This shaft swings a wafer robot's lower link and passes from air into 1e-6 Pa, with bakes at 80 °C. Heights start at the drive spool's face, held by six M4 on Ø51 and centred in the shaft's bore; at 139 mm sits the arm's hub, with a Ø66 socket, six M5 and a 5 mm dowel on Ø52. The dowel lies midway between two M5; one M4 lies 27° anticlockwise from it, seen from above, which sets the arm's angle to the reach drive's stops. Outside, bearings 60 x 78 x 10 start at 20 and 119 mm, with a seal sleeve on a 1.5 mm O-ring between them and an M60 x 1.5 nut below. Inside, a second seal with its bearings, Ø42, fills 6 to 133 mm; it is loaded from below with an inner shaft whose head is Ø34. Both seals have 0.12 mm gaps. The reach drive peaks at 30 N m, a runaway brings up to 80, and the wrist, 526 mm out, must repeat within 0.2 mm. Yearly need: 150.

This shaft is the journal of one seal and the housing of another, so roundness and a common axis matter more than strength. At its O-ring groove, Ø57.7 over Ø42, 80 N m gives only 3 MPa. Twist is small too: 30,000 x 139 / (77,000 x 967,000) = 0.00006 rad, or 0.03 mm at the wrist.

I turn it from 17-4PH and grind the bearing seats and the bore to one axis. Between the sleeve's two end seats the surface is 0.03 mm lower on the radius, so the sleeve slides on easily.

A Ø66 head, 10 mm high, stops the upper bearing and takes the hub's screws. Inside, a 6 mm lip stops the inner seal's bearing. It is open to Ø36, so the inner shaft's head passes from below. The M4 threads lie midway in the 9 mm wall.

17-4PH is magnetic and will draw off part of the inner seal's flux. The pressure that seal still holds has to be tested.

The model, in FreeCAD:

```python
"""Outer shaft."""

import math
import FreeCAD as App
import Part
from FreeCAD import Vector

PITCH = {3: 0.5, 4: 0.7, 5: 0.8, 6: 1, 10: 1.5}
DOWEL_GRIP = 0.02
CORD_GROOVE = 2
CORD_DEPTH = 1.15
UNDERCUT_W = 1.1
UNDERCUT_DEPTH = 0.2
BEARINGS = {"6812": (60, 78, 10), "6004": (20, 42, 12), "6805": (25, 37, 7), "6803": (17, 26, 5)}
SPOOL_BOLT_R = 25.5
OUTER_D, _, OUTER_B = BEARINGS["6812"]
_, INNER_BORE, INNER_B = BEARINGS["6004"]
OUTER_BEARING_Z, INNER_BEARING_Z = (417, 516), (403, 518)
OUTER_PITCH = 1.5
OUTER_RELIEF = 3
SHAFT_EASE = 0.03
SEAT_SHORT = 1
SLEEVE_SEAT = 14
SLEEVE_SEAL_DROP = 5
OUTER_SHAFT_Z, OUTER_SHAFT_TOP, OUTER_HEAD_D, SHOULDER_BOLT_R = 397, 536, 66, 26
LINK_ANGLE = 168
UP = Vector(0, 0, 1)
DOWN = Vector(0, 0, -1)


def polar(r, angle):
    return r * math.cos(math.radians(angle)), r * math.sin(math.radians(angle))


def circle_of(r, count, start=0):
    return [polar(r, start + 360 * k / count) for k in range(count)]


def on(points, z=0, way=UP):
    """Places on a level face, each with the way out of it."""
    return [(Vector(x, y, z), way) for x, y in points]


def drill(shape, places, d, depth):
    return shape.cut([Part.makeCylinder(d / 2, depth, point, -way) for point, way in places])


def dowel_seat(shape, places, d, depth):
    """Reamed tight; the pilot drill goes deeper."""
    shape = drill(shape, places, d - DOWEL_GRIP, depth)
    return drill(shape, places, d - 0.2, depth + 1)


def tap(shape, places, m, depth):
    """Blind threads, with the core drill three pitches deeper."""
    shape = drill(shape, places, m, depth)
    return drill(shape, places, m - PITCH[m], depth + 3 * PITCH[m])


def section(*corners):
    """Half section of a turned piece, from corners (radius, z) or (radius, z, chamfer)."""
    spots = [Vector(corner[0], 0, corner[1]) for corner in corners]
    points = []
    for k, corner in enumerate(corners):
        here = spots[k]
        if len(corner) > 2:
            for other in (spots[k - 1], spots[(k + 1) % len(spots)]):
                points.append(here + (other - here).normalize() * corner[2])
        else:
            points.append(here)
    return Part.Face(Part.makePolygon(points + points[:1]))


def undercut(r, low, high, depth=UNDERCUT_DEPTH):
    """Corners of a relief groove in a shaft, upward."""
    return (r, low), (r - depth, low), (r - depth, high), (r, high)


def cord_groove(r, z, depth=CORD_DEPTH):
    """Corners of an O-ring's groove round a shaft or rim, upward."""
    return undercut(r, z - CORD_GROOVE / 2, z + CORD_GROOVE / 2, depth)


def bore_end(r, lip):
    """Corners of a ground bore's run-out under its lip, downward."""
    return undercut(r, lip, lip - UNDERCUT_W, -UNDERCUT_DEPTH)[1:]


SPOOL_SCREWS = circle_of(SPOOL_BOLT_R, 6, 15 - LINK_ANGLE)
SHOULDER_SCREWS, SHOULDER_DOWEL = circle_of(SHOULDER_BOLT_R, 6, 30), [(SHOULDER_BOLT_R, 0)]


def journal(d, low, high, width, pitch, relief):
    """Corners of a seal shaft from its thread to its head: a relief, the seats of the bearings on low and high and of the sleeve's ends,
    an eased land between them, and the groove of the sleeve's O-ring."""
    r, head = d / 2, high + width
    return (*undercut(r, low + SEAT_SHORT - relief, low + SEAT_SHORT, 0.7 * pitch)[:-1], (r, low + SEAT_SHORT, 0.3),
            *undercut(r, low + width + SLEEVE_SEAT, high - SLEEVE_SEAT, SHAFT_EASE), *cord_groove(r, high - SLEEVE_SEAL_DROP),
            *undercut(r, head - UNDERCUT_W, head)[:-1])


h = OUTER_SHAFT_TOP - OUTER_SHAFT_Z
low, high = (z - OUTER_SHAFT_Z for z in OUTER_BEARING_Z)
lip = INNER_BEARING_Z[1] + INNER_B - OUTER_SHAFT_Z
profile = section((INNER_BORE / 2, 0, 1), (OUTER_D / 2, 0, 1), *journal(OUTER_D, low, high, OUTER_B, OUTER_PITCH, OUTER_RELIEF),
                  (OUTER_HEAD_D / 2, high + OUTER_B, 0.3), (OUTER_HEAD_D / 2, h, 0.5), (18, h, 0.3), (18, lip), *bore_end(INNER_BORE / 2, lip))
shaft = profile.revolve(Vector(0, 0, 0), Vector(0, 0, 1), 360)
shaft = tap(shaft, on(SPOOL_SCREWS, 0, DOWN), 4, 8)
shaft = tap(shaft, on(SHOULDER_SCREWS, h), 5, 10.5)
shaft = dowel_seat(shaft, on(SHOULDER_DOWEL, h), 5, 7)

result = shaft
Part.show(result)
```
